Lower of two stacked switchgear boxes under a generator's canopy; site cables are bolted up inside through its open front. In mm: depths from its back, widths from its middle, heights from the ground.

- Floor at 121: M6 nuts at depths 35 and 100, widths -225 and 50.
- Upper box at 570: M6 bolts from above, same depths, widths -225 and 215.
- Uprights 560 apart: M6 at depth 92, heights 380 and 470.
- Front frame at depth 124.5: M5 screws at widths ±266.5, heights 350 and 540.
- Site cores rise at depths 25 to 110, widths -195 to 20.
- Three bare 95 A busbars, 19 wide, enter from above at widths -105, -70 and -35, depth 79, needing 5.5 clearance. Their M8 insulators stand at -140, -70 and 0, height 448.
- Socket leads leave at width 280 by a 60 mm sleeve, depth 40, height 527.
- Neutral and earth bars hang in from the upper box at widths 104 and 156, with studs that reach depth 57.
- Also through the top: the branch breakers' feed by a 60 mm sleeve at depth 40, width 45, and the current transformers' wires by a 20 mm bush at depth 60, width -190.
- Earth lead: 20 mm bush at width -280, depth 30, height 250. Heater cable: M16 gland at width 280, depth 45, height 175.
- Terminal rail on the back: M5 studs at widths -240 and -156, height 400.
- An apron, welded on, shuts the front up to height 316.
- 400 a year.

One folded tray gives the back and four walls, with the whole front open until the apron is welded on. Hands and cable lugs go in above it. It is laser-cut from 1.52 mm DC01 and powder coated. The holes are cut in the flat, so the many openings cost little.

Powder insulates, and the tray has no earth stud, though it holds bare live bars. Coated all over, it would have no sure earth. So the seats of the four floor bolts are masked on the inside, 14 mm across, and the bolts' heads earth the box through the floor's nuts. The floor's designer is asked to have those nuts plugged for its own coating, so that their threads stay bare.

The side walls end in lips turned 24 mm inward. They stiffen the mouth and carry self-clinching M5 nuts for the front frame. The top and bottom walls have plain edges.

The side walls bolt to the uprights, which hold the box against jolts on the lorry. They stand 560 mm apart, and a tray as wide as that would leave no room for the powder coats or the folds' tolerance. So the tray is 558 mm wide, with shims at the four bolts to fill the 1 mm on each side. The sleeve, bush and gland in its side walls sit 1 mm further in than asked, which their leads take up. The upper box, the apron and the front frame stand between the same uprights, and their designers are asked for 558 mm too. The top has four clinched M6 nuts, so the upper box is bolted down from above without a spanner below.

All three busbars pass one slot of 104 x 44 mm. It leaves 7.5 mm beside the outer bars, over the 5.5 asked. Sharing a slot also lets the three phases' magnetic fields largely cancel, so the steel round it is hardly heated.

The floor's opening is 85 x 215 mm with 15 mm corners, which an edge strip can follow.

The part in FreeCAD (millimetres):

```python
"""Output box."""

import math

import FreeCAD as App
import Part
from FreeCAD import Vector

LIGHT = 1.52
FLOOR_T = 3.04
CLEAR = {3: 3.4, 4: 4.5, 5: 5.5, 6: 6.6, 8: 9, 10: 11, 12: 13.5}
CLINCH = {4: 5.4, 5: 6.4, 6: 8.7}
FORK_Z = 80
FORK_H = 76.2
FLOOR_Z = FORK_Z + FORK_H / 2
FLOOR_TOP = FLOOR_Z + FLOOR_T
BOX_W = 558  # the uprights stand 560 apart
BOX_DEEP = 126
BOX_Z = (FLOOR_TOP, 570, 1145)
FLOOR_BOLTS, BOX_BOLTS = ([(x, y) for x in (35, 100) for y in (-225, near)] for near in (50, 215))
UPRIGHT_BOLTS = [(92, z) for z in (380, 470, 630, 1000)]
CABLE_EXIT = (25, 110, -195, 20)
BOX_LIP = 24
SLEEVE_D, SLEEVE_X, SLEEVE_Z, FEED_SLEEVE_Y = 60, 40, (527, 694, 768), 45
BUSH_D = 20
METER_BUSH = (60, -190)
EARTH_BUSH = (30, 250)
BREAKER_AT = (-70, 683)
BAR_X = LIGHT + 76
BAR_PITCH = 70
STUD_Z = 448
LOAD_STUD = 30
NEUTRAL_AT = (LIGHT + 25, 104)
EARTH_AT = (LIGHT + 10, 156)
FUSE_RAIL_SCREW = 42
HEATER_RAIL_AT = (-198, 400)
HEATER_GLAND = (45, 175)
HEATER_GLAND_D = 16
LOWER_FRAME_SCREWS = [(y, z) for y in (-266.5, 266.5) for z in (350, 540)]
X, Y, Z = Vector(1, 0, 0), Vector(0, 1, 0), Vector(0, 0, 1)
ALONG = {"x": X, "y": Y, "z": Z}
BOTH = (-1, 1)


def point(axis, u, v, w):
    return Vector(*{"x": (w, u, v), "y": (u, w, v), "z": (u, v, w)}[axis])


def outline(corners):
    """A face with square corners, each given as a point and its radius."""
    edges = []
    for i, (p, r) in enumerate(corners):
        q, next_r = corners[(i + 1) % len(corners)]
        a = (corners[i - 1][0] - p).normalize()
        b = (q - p).normalize()
        if r:
            middle = p + (a + b) * (r * (1 - math.sqrt(0.5)))
            edges.append(Part.Arc(p + a * r, middle, p + b * r).toShape())
        edges.append(Part.LineSegment(p + b * r, q - b * next_r).toShape())
    return Part.Face(Part.Wire(edges))


def drill(axis, d, spots, start, end):
    return [Part.makeCylinder(d / 2, end - start, point(axis, u, v, start), ALONG[axis]) for u, v in spots]


def slot(x0, x1, y0, y1, r, start, end):
    corners = [(x0, y0), (x1, y0), (x1, y1), (x0, y1)]
    return outline([(Vector(x, y, start), r) for x, y in corners]).extrude(Z * (end - start))


def flange(a, b, back, depth, t, lip=0):
    """Folds the edge a-b of a sheet that lies toward back. A lip returns over the sheet."""
    if lip:
        rim = [(0, depth, 2 * t), (lip, depth, 0), (lip, depth - t, 0), (t, depth - t, t)]
    else:
        rim = [(0, depth, 0), (t, depth, 0)]
    section = [(3 * t, 0, 0), (0, 0, 2 * t)] + rim + [(t, t, t), (3 * t, t, 0)]
    return outline([(a + back * u + X * v, r) for u, v, r in section]).extrude(b - a)


def box(low, high):
    """Open at the front; x = 0 is its back."""
    t, e, depth, side = LIGHT, 2 * LIGHT, BOX_DEEP - LIGHT, BOX_W / 2
    short = BOX_LIP + 1
    sheet = Part.makeBox(t, BOX_W - 2 * e, high - low - 2 * e, Vector(0, e - side, low + e))
    parts = []
    for s in BOTH:
        parts.append(flange(Vector(0, s * side, low + e), Vector(0, s * side, high - e), Y * -s, depth, t, BOX_LIP))
    for z, back in ((low, Z), (high, -Z)):
        parts.append(flange(Vector(0, e - side, z), Vector(0, side - e, z), back, depth - e, t))
    # the floor and the top reach the rim between the lips
    for z in (low, high - t):
        parts.append(Part.makeBox(e, BOX_W - 2 * short, t, Vector(depth - e, short - side, z)))
    return sheet.multiFuse(parts).removeSplitter()


def output_studs():
    """L1, L2 and L3."""
    return [(BREAKER_AT[0] + k * BAR_PITCH, STUD_Z) for k in (-1, 0, 1)]


def floor_openings(start, end):
    """What passes between the two boxes: busbars, neutral and earth bars, the branches' feed, the transformers' wires."""
    return [
        slot(BAR_X - 22, BAR_X + 22, BREAKER_AT[0] - 52, BREAKER_AT[0] + 52, 4, start, end),
        slot(9, NEUTRAL_AT[0] + LOAD_STUD + 3, NEUTRAL_AT[1] - 18, EARTH_AT[1] + 16, 4, start, end),
        *drill("z", SLEEVE_D, [(SLEEVE_X, FEED_SLEEVE_Y)], start, end),
        *drill("z", BUSH_D, [METER_BUSH], start, end),
    ]


def fuse_rail_screws(at):
    return [(at[0] + s * FUSE_RAIL_SCREW, at[1]) for s in BOTH]


low, high = BOX_Z[:2]
holes = drill("x", CLINCH[5], LOWER_FRAME_SCREWS, BOX_DEEP - 2 * LIGHT, BOX_DEEP)
holes += drill("y", CLEAR[6], [(x, z) for x, z in UPRIGHT_BOLTS if low < z < high], -BOX_W / 2, BOX_W / 2)
holes += drill("x", CLEAR[8], output_studs(), 0, LIGHT)
holes += drill("x", 5, fuse_rail_screws(HEATER_RAIL_AT), 0, LIGHT)
holes += drill("y", HEATER_GLAND_D + 0.3, [HEATER_GLAND], BOX_W / 2 - LIGHT, BOX_W / 2)  # gland hole M16
holes += drill("y", SLEEVE_D, [(SLEEVE_X, SLEEVE_Z[0])], BOX_W / 2 - LIGHT, BOX_W / 2)
holes += drill("y", BUSH_D, [EARTH_BUSH], -BOX_W / 2, LIGHT - BOX_W / 2)
holes += drill("z", CLINCH[6], BOX_BOLTS, high - LIGHT, high)
holes += floor_openings(high - LIGHT, high)
holes += drill("z", CLEAR[6], FLOOR_BOLTS, low, low + LIGHT)  # seats masked 14 across on the inside, to earth the box
holes.append(slot(*CABLE_EXIT, 15, low, low + LIGHT))

result = box(low, high).cut(holes).removeSplitter()
Part.show(result)
```
